Design the right half of a drone's body, behind its removable nose. x is aft of the wing's leading edge, y from the middle, z above ground.

It runs from x = -168 to the pusher motor at x = 421, which is 76 mm across with its axis at z = 371. Plywood frames at x = -165, -25, 55 and 278 carry the loads and are cut to your shape. Inside lie a battery tray 180 mm wide at z = 250 and electronics up to z = 420. The wing's underside comes down to z = 429.5.

Openings: wing bolts with 12 mm sleeves at x = 42 and 265, y = 75; access under the wing, x = 75 to 255, 60 mm out; 24 mm seats on top at x = -102 and 371; landing-gear bows 42 mm wide below at x = -25 and 278, with their tops at z = 229; a nose latch in a recess 40 mm high round z = 340, back to x = -132; a hand grip and air outlets. Sun and rain; 60 a year.

With frames to carry the loads, the shell has to give shape, shear stiffness and cover. I vacuum-form it in ASA with a 1.2 mm wall. At 60 a year a simple forming tool suits a piece 589 mm long.

The parting line runs along the aircraft's middle, so the half comes off sideways. Top and belly slope by 1.5 degrees as draft. The body is 119 mm wide to each side, which takes the tray with room for frames, and its top lies at z = 428.5 under the wing, 1 mm clear.

All openings are routed after forming, from three directions: vent, latch and grip from the side; the wing's opening, sleeves and seats from above; gear channels 44 mm wide, air slots and drains from below. The drains are 6 mm holes on the seam, at the lowest line. The tail narrows to the motor's outline, but not gently: over the last 65 mm the belly rises by 102 mm, about 57 degrees. Air breaks away there, which costs drag and makes the propeller run rougher and louder in the wake. At some 15 degrees it would stay attached, but the belly's whole rise of 116 mm would then take about 430 mm of length. The rear bow's channel keeps the belly low as far as x = 300, which leaves 121 mm to the motor. So I keep the short tail and accept the drag and the noise.

The part in CadQuery (millimetres):

```python
"""Right pod shell."""

import math
import cadquery as cq

SEAM = 0.09
FRAME = 6
BOLT_X = (42, 265)
BOLT_Y = 75
SEAM_X = -168
POD_END = 421
POD_SKIN = 1.2
PUSH_Z = 371
POD = (
    (-468, 4, 374, 384, 2, 2, 379), (-465, 15, 362, 392, 2, 2, 379), (-457, 28, 345, 399, 2, 2.1, 379),
    (-440, 45, 320, 408, 2.1, 2.3, 379), (-415, 62, 288, 417, 2.1, 2.6, 378), (-375, 83, 241, 427, 2.2, 3.2, 377),
    (-340, 96, 221, 433, 2.3, 3.8, 376), (-293, 107, 217, 439, 2.4, 4.4, 375), (-230, 116, 217, 443, 2.6, 4.8, 373),
    (-170, 119, 217, 444, 2.8, 5, 372), (-100, 119, 217, 442, 3, 5, 372), (-30, 119, 217, 435, 3.4, 5, 372),
    (30, 119, 217, 428.5, 4, 5, 372), (150, 117, 217, 428.5, 4, 5, 372), (265, 108, 217, 428.5, 4, 4.5, 372),
    (310, 100, 218, 428.5, 3.6, 4, 372), (356, 86, 231, 428, 3, 3.2, 372), (392, 66, 259, 421, 2.5, 2.6, 372),
    (411, 49, 292, 413, 2.2, 2.2, 371), (POD_END, 38, 333, 409, 2, 2, PUSH_Z))
LEAN, CROWN = 3, 1.5  # of the flanks; draft of the top and the belly
VENT_X = (152, 250)
VENT_Z = (262, 320)
GRIP_X, GRIP_Z, GRIP_ARCH = (115, 202), (362, 408), 15
OUTLET_X, OUTLET_Y, OUTLET = 334, (20, 36), (44, 10)  # slots in the belly, behind the pusher's controller
LATCH_Z = 340
LATCH_H = 40
LATCH_X = (-198, -132)
GNSS_AT = ((-197, 445), (371, 429))
BUTTON_AT = (-102, 443)
TOP_OPENING = (165, 180, 120, 12)
DRAINS_X = (-62, 44, 240)
FRAME_X = (SEAM_X + FRAME / 2, -25, 55, 278)  # front, gear, main, rear
DRAIN_D = 6
PUSH_D = 76
BOW_X = (FRAME_X[1], FRAME_X[3])
BOW_TOP = 229
CHANNEL_W = 44


def block(x0, x1, y0, y1, z0, z1):
    return cq.Workplane("XY", origin=(x0, y0, z0)).box(x1 - x0, y1 - y0, z1 - z0, centered=False)


def pairwise(items):
    return list(zip(items, items[1:]))


def running(steps):
    """The sums of the steps so far, from 0."""
    run = [0]
    for step in steps:
        run.append(run[-1] + step)
    return run


def span_at(run, s):
    """The number of the step in which s lies."""
    return min(max(sum(r <= s for r in run) - 1, 0), len(run) - 2)


def faired(rows, sizes):
    """A curve through the rows that never overshoots them, as a function of 0 to 1; sizes: the columns that measure its length."""
    steps = [math.hypot(b[0] - a[0], max(abs(b[i] - a[i]) for i in sizes)) for a, b in pairwise(rows)]
    rates = [[(v - u) / h for u, v in zip(a, b)] for (a, b), h in zip(pairwise(rows), steps)]
    slopes = [rates[0], *([2 * p * q / (p + q) if p * q > 0 else 0 for p, q in zip(a, b)] for a, b in pairwise(rates)), rates[-1]]
    run = running(steps)

    def row(u):
        k = span_at(run, u * run[-1])
        t, h = (u * run[-1] - run[k]) / steps[k], steps[k]
        return [(1 + 2 * t) * (1 - t) ** 2 * a + t * (1 - t) ** 2 * h * p + t * t * (3 - 2 * t) * b + t * t * (t - 1) * h * q
                for a, b, p, q in zip(rows[k], rows[k + 1], slopes[k], slopes[k + 1])]
    return row


def share_at(rows, x):
    """How far along the rows' curve x lies."""
    row, low, high = faired(rows, (1, 2, 3)), 0, 1
    for _ in range(40):
        low, high = ((low + high) / 2, high) if row((low + high) / 2)[0] < x else (low, (low + high) / 2)
    return low


def flank(row):
    """Points and normals of one side of a section, from the top to the keel."""
    _, half, z0, z1, above, below, mid = row
    out = []
    for high, power, count in ((z1 - mid, above, 7), (z0 - mid, below, 11)):
        fine, lean = [], LEAN * (high < 0)
        for k in range(401):
            cos, sin = abs(math.cos(math.pi / 800 * k)), math.sin(math.pi / 800 * k)
            wide, rise = (v * (cos ** power + sin ** power) ** (-1 / power) for v in (cos, sin))
            y = (half - math.tan(math.radians(lean)) * abs(high) * rise) * wide
            fine.append(complex(y, mid + (high - math.copysign(math.tan(math.radians(CROWN)) * y, high)) * rise))
        run, quarter = running(abs(b - a) for a, b in pairwise(fine)), []
        for k in range(count + 1):
            s = run[-1] * k / count
            i = span_at(run, s)
            step = (fine[i + 1] - fine[i]) / (run[i + 1] - run[i])
            quarter.append((fine[i] + step * (s - run[i]), step / abs(step) * complex(0, -math.copysign(1, high))))
        out += quarter[::-1] if high > 0 else quarter[1:]
    return out


def side_points(rows, x, inset):
    """(y, z) of the starboard side at x, inset square to the skin."""
    row, u = faired(rows, (1, 2, 3)), share_at(rows, x)
    before, after = row(max(u - 0.004, 0)), row(min(u + 0.004, 1))
    points = []
    for (p, n), (a, _), (b, _) in zip(*(flank(r) for r in (row(u), before, after))):
        slope = ((b - a) * n.conjugate()).real / (after[0] - before[0])
        points.append(p - n * inset * min(math.hypot(1, slope), 5))
    return [(0 if k in (0, len(points) - 1) else p.real, p.imag) for k, p in enumerate(points)]


def section(rows, x, inset=0.0, skirt=0.0):
    """The closed right half of a section at x, which a skirt carries on past its parting."""
    points = side_points(rows, x, inset)
    za, zb, flare = points[0][1], points[-1][1], skirt * 0.06
    rim = [(-skirt, zb - flare), (-skirt, za + flare)] if skirt else []
    side = [cq.Vector(x, y, z) for y, z in points]
    parting = [side[-1], *(cq.Vector(x, y, z) for y, z in rim), side[0]]
    return cq.Wire.assembleEdges([
        cq.Edge.makeSpline(side, parameters=list(range(len(side)))),
        *(cq.Edge.makeLine(a, b) for a, b in pairwise(parting))])


def hull(rows, x0, x1, inset=0.0, skirt=0.0, count=28):
    """The smooth body of the rows from x0 to x1."""
    row, u0, u1 = faired(rows, (1, 2, 3)), share_at(rows, x0), share_at(rows, x1)
    stations = [x0, *(row(u0 + (u1 - u0) * k / (count - 1))[0] for k in range(1, count - 1)), x1]
    return cq.Workplane(obj=cq.Solid.makeLoft([section(rows, x, inset, skirt) for x in stations]))


SKIRT = 6  # how far a shell's room runs on past its rim
SLEEVE_HOLE = 13


def window(x, y, long, wide, corner, z=0.0, deep=60):
    """What a router takes out."""
    return cq.Workplane("XY", origin=(x, y, z)).box(long, wide, 2 * deep).edges("|Z").fillet(corner)


SEAT_D = 24
VENT_WINDOW = (sum(VENT_X) / 2, sum(VENT_Z) / 2, VENT_X[1] - VENT_X[0], VENT_Z[1] - VENT_Z[0], 4)
LATCH_NOTCH = (LATCH_X[1] - 30, LATCH_Z, 60, LATCH_H, 4)


def side_window(x, z, long, high, corner):
    """A window laid on the starboard side."""
    return window(x, z, long, high, corner, -120, 40).rotate((0, 0, 0), (1, 0, 0), 90)


def pod_body(inset=0.0, skirt=SKIRT):
    """The right shell's outside, or with inset its room, carried on past the rim."""
    return hull(POD, SEAM_X - 6, POD_END, inset, skirt, 36)


def grip_window(y):
    """The arched recess under the wing's root, from y outward."""
    (x0, x1), (z0, z1) = GRIP_X, GRIP_Z
    return (
        cq.Workplane("XZ", origin=(0, 160, 0))
        .moveTo(x0, z0)
        .lineTo(x0, z1)
        .lineTo(x1, z1)
        .lineTo(x1, z0)
        .threePointArc(((x0 + x1) / 2, z0 + GRIP_ARCH), (x0, z0))
        .close()
        .extrude(160 - y)
        .edges("|Y")
        .fillet(4.5)
    )


def pod_cuts():
    """By the side from which the router comes."""
    top = cq.Workplane("XY", origin=(0, 0, 410))
    seats = top.pushPoints([(BUTTON_AT[0], 0), (GNSS_AT[1][0], 0)]).circle((SEAT_D + 0.6) / 2).extrude(40)
    sleeve_holes = top.pushPoints([(x, BOLT_Y) for x in BOLT_X]).circle(SLEEVE_HOLE / 2).extrude(40)
    drains = (
        cq.Workplane("XY", origin=(0, 0, 210))
        .pushPoints([(x, 0) for x in DRAINS_X])
        .circle(DRAIN_D / 2)
        .extrude(BOW_TOP - 210)
    )
    return [
        # +Y
        side_window(*VENT_WINDOW),
        side_window(*LATCH_NOTCH),
        grip_window(80),
        # +Z
        window(TOP_OPENING[0], 0, *TOP_OPENING[1:], 430, 15),
        seats,
        sleeve_holes,
        # -Z
        *(block(x - CHANNEL_W / 2, x + CHANNEL_W / 2, -8, 120, 200, BOW_TOP) for x in BOW_X),
        drains,
        *(window(OUTLET_X, y, *OUTLET, 4.5, 230, 20) for y in OUTLET_Y),
    ]


def make_pod_shell():
    """The right half."""
    shell = (
        pod_body(skirt=0)
        .intersect(block(SEAM_X + SEAM, POD_END - SEAM, SEAM, 130, 200, 450))
        .cut(pod_body(POD_SKIN))
    )
    for cutter in pod_cuts():
        shell = shell.cut(cutter)
    pusher = cq.Workplane("YZ", origin=(POD_END - 8, 0, PUSH_Z)).circle((PUSH_D - 3) / 2).extrude(8)
    return shell.cut(pusher)


result = make_pod_shell()
```
